- Job: closes the magnetic circuit under 24 ring magnets in a laboratory rack, holds them down and shields the bench.
- Datum: centre of this part's upper face, Z up. That face bears on the aluminium roof of a pocket.
- Magnets: 15.9 mm diameter, undersides at Z+1.2, at X ±9, ±27, ±45 and Y ±9, ±27. North is up in the outer rows (Y ±27), south in the inner ones.
- Pocket: 113 x 77 mm, corners R6; the bench is at Z−7.8.
- Four M2 x 6 screws, heads 4 mm across and 1.6 high, enter from below at (±36, ±18). Their blind threads are 3.7 mm deep.
- Load: the magnets pull it upward with about 600 N in all.
- A steel bench may pull on the rack with 4 N at most.
- 4 to 80 °C, with splashes of water and 70% ethanol.
- Quantity: 400 a year.

Carrying flux calls for a soft magnetic material, and mild steel S235 is the cheap one in sheet. The part is flat, so it is laser-cut, then tumbled and zinc plated against splashes.

At 112 x 76 mm it reaches 3 mm past the outermost magnets and keeps 0.5 mm clear of the pocket all round. The R5.5 corners follow the pocket's R6 at the same gap.

Thickness is 3 mm. Estimated flux density peaks at 1.85 T, near saturation, so there is little to spare; the bench pull, estimated at 1.5 N, is to be tested. The thickness also suits the screws: 3 mm of a 6 mm screw enters the thread, while with a 2 mm plate it would need 4 mm and run out of thread at 3.7 mm.

Four 2.4 mm holes give the M2 screws 0.2 mm of clearance a side. They are narrower than the sheet is thick, so they are drilled. The screws hold the plate up until the magnets take over. Their heads end 3.2 mm above the bench.

CAD program (build123d, mm):

```python
"""Backing plate. The origin is the centre of its lower face, so the brief's datum lies at Z = 3 here."""

from build123d import *

PITCH = 18
BACK_L, BACK_W, BACK_T, BACK_R = 112, 76, 3, 5.5
SCREWS = GridLocations(4 * PITCH, 2 * PITCH, 2, 2).locations
CLEARANCE_D = 2.4

with BuildPart() as plate:
    with BuildSketch():
        RectangleRounded(BACK_L, BACK_W, BACK_R)
        with Locations(SCREWS):
            Circle(CLEARANCE_D / 2, mode=Mode.SUBTRACT)
    extrude(amount=BACK_T)

result = plate.part
```
